Design a flat ironless coil for a three-phase linear motor. Six stand in a row at 18.67 mm pitch, two in series a phase, star connected.

Datum: coil centre, x along travel, y towards the mounting bar, z through the thickness, in mm.
- Magnets: both sides, 14 pole pitch, from y -17 to +13, faces 7.3 apart, about 0.6 T. Leave at least 0.7 on each side for insulation and running clearance.
- A steel wall stands at y -20.
- Link board: face at y 19.2, with solder pads at z ±2.5 for the two ends.

The drive supplies 24 V, 1.4 A rms continuous and 6.9 A rms for one second. The row must push 17.6 N and 88 N at those currents. Keep the wire under 6 A/mm². The coil will be potted. We need 1,800 a year.

Wire size comes from the heat: 0.56 mm copper has 0.246 mm², so 1.4 A is 5.7 A/mm². Over enamel and bond coat it measures 0.63 mm. Nine turns fill 5.67 mm of the 5.9 available in thickness, and eleven layers build 6.93 mm in width. That makes 99 turns.

The coil is 18.2 mm wide, which leaves 0.47 to its neighbour for resin, and 37 long, so its end turns lie partly beyond the magnets. The eye has 1.5 mm corners for the wire to follow.

A mean turn is about 74 mm, so the wire is 7.3 m long and has 0.52 ohm. With 1.04 ohm a phase, the row at standstill takes up to √6 x 6.9 x 1.04 = 17.6 V cold and about 23 V at 100 °C, just under 24. Motion adds about 10 V per m/s, so at 100 °C the row gives its full 88 N only up to about 0.09 m/s. I estimate 12.8 N per ampere rms for the row, to be tested.

The wire is self-bonding and wound on a former. Alpha winding brings both ends out at the rim, so no lead crosses the face and thickens it.

CAD program (OpenSCAD, mm):

```openscad
// Coil.

$fn = 96;

coil_w = 18.2;
coil_l = 37;
coil_t = 5.7;
coil_build = 7;
coil_eye_r = 1.5;
coil_y = 3;
tail_l = 2.8;
tail_z = 2.5;
wire_d = 0.56;
bar_slot_y = 23;
link_t = 0.8;
link_y = bar_slot_y - link_t;

module rounded_rectangle(w, l, r) {
    offset(r = r)
        square([w - 2 * r, l - 2 * r], center = true);
}

module slot(l, d) {
    hull()
        for (x = [-1, 1])
            translate([x * (l - d) / 2, 0])
                circle(d = d);
}

union() {
    linear_extrude(height = coil_t, center = true)
        difference() {
            rounded_rectangle(coil_w, coil_l, coil_eye_r + coil_build);
            rounded_rectangle(coil_w - 2 * coil_build, coil_l - 2 * coil_build, coil_eye_r);
        }

    // the wire's two tails lie along their pads
    for (z = [-tail_z, tail_z])
        translate([0, link_y - coil_y, z])
            rotate([90, 0, 0])
                linear_extrude(height = coil_build / 2)
                    slot(tail_l, wire_d);
}
```
